- **Job:** draws a hose coupling onto a fixed helium inlet. It turns freely and can never come off.
- **Datum:** joint face between the two halves.
- **Inlet body, behind the face:** a one-piece collar, 23 mm wide and 7 mm long; then a 20.4 mm neck, 4 mm long; then a fixed 30 mm hexagon. The nut can only be put on over the collar.
- **Hose half, in front of the face:** 1-20 UNEF male thread, 11 mm long. Its hexagon starts at 13.5 mm.
- **Play:** about 1 mm lengthwise, so that the thread starts easily.
- **Load:** tightened to 45 N m with a 30 mm spanner, many times.
- **Environment:** damp room air.

The nut must pass the collar and then catch behind it. A separate retaining ring would need a groove in a thin wall, so the nut starts with a straight barrel, whose rim is swaged in after fitting. Leaded steel could crack there. Cold-drawn C45 takes the swaging and is strong enough for the thin thread wall.

The finished lip has a 21.2 mm bore. It catches 0.9 mm a side behind the collar and clears the neck by 0.4 mm. It is 3 mm thick in a 4 mm gap, which gives the 1 mm of play. Tightening pulls with about 45,000 / (0.2 × 25.4) = 8.9 kN, or 40 MPa in shear at the lip's root.

The thread runs 11.5 mm forward and so takes the hose half's full length. The 30 mm hexagon is 9.5 mm long. Behind it the barrel is round, for the swaging jaws, which leave eight low ridges. Zinc plating protects the nut.

The part in build123d (millimetres):

```python
"""Union nut. The joint face lies at z = 17 (FEMALE_TIP), and the hose half in front of it, towards +z."""

from math import radians, tan
from build123d import *

THREAD_D = 25.4
HEX_AF = 30
HEX_TURNED_D = 34
BREAK = 0.3
RECESS_D = 25.8
FEMALE_TIP = 17
COLLAR_Z = 10
NUT_Z, NUT_HEX_Z, NUT_TIP, NUT_D, NUT_RIM_D, NUT_TAPER_Z = 7, 19, 28.5, 29.5, 27.8, 14
SWAGE_RIDGES, RIDGE_W, RIDGE_H = 8, 1.2, 0.2
NUT_LIP_D = 21.2
NUT_POCKET_D = 23.6


def cone(d, z, to_d, way=-1):
    """The ends of a cone, as (diameter, z); it runs 'way' along z for each millimetre of radius."""
    return [(d, z), (to_d, z + way * abs(to_d - d) / 2)]


HEX_CHAMFER = (HEX_TURNED_D - HEX_AF) / 2 * tan(radians(30))
UP = (Align.CENTER, Align.CENTER, Align.MIN)


def half_section(contour):
    """The face between a turned contour and its axis."""
    points = [(0, contour[0][1]), *contour, (0, contour[-1][1])]
    return Face(Wire.make_polygon([(d / 2, 0, z) for d, z in points]))


def hexagon(bottom, top):
    """Spanner flats, their corners turned off and chamfered on top."""
    with BuildPart() as part:
        with BuildSketch(Plane.XY.offset(bottom)):
            RegularPolygon(HEX_AF / 2, 6, major_radius=False)
        extrude(amount=top - bottom)
        revolve(half_section([(HEX_TURNED_D, bottom), (HEX_TURNED_D, top - HEX_CHAMFER), (HEX_AF - BREAK, top)]), mode=Mode.INTERSECT)
    return part.part


middle = (NUT_HEX_Z + NUT_TIP) / 2
outside = [(NUT_RIM_D, NUT_Z), (NUT_RIM_D, COLLAR_Z), (NUT_D, NUT_TAPER_Z), (NUT_D, NUT_HEX_Z)]
inside = [(NUT_LIP_D, NUT_Z), (NUT_LIP_D, COLLAR_Z), (NUT_POCKET_D, COLLAR_Z), (RECESS_D, NUT_TAPER_Z),
          (RECESS_D, FEMALE_TIP), (THREAD_D, FEMALE_TIP), *cone(RECESS_D, NUT_TIP, THREAD_D)[::-1]]
with BuildPart() as part:  # its rim is swaged in behind the inlet body's collar
    add(hexagon(middle, NUT_TIP))
    mirror(about=Plane.XY.offset(middle))
    revolve(half_section(outside))
    with Locations((0, 0, NUT_Z)), PolarLocations(NUT_RIM_D / 2, SWAGE_RIDGES):  # left between the swaging jaws
        Box(2 * RIDGE_H, RIDGE_W, NUT_TAPER_Z - NUT_Z, align=UP)
    revolve(half_section(inside), mode=Mode.SUBTRACT)

result = part.part
```
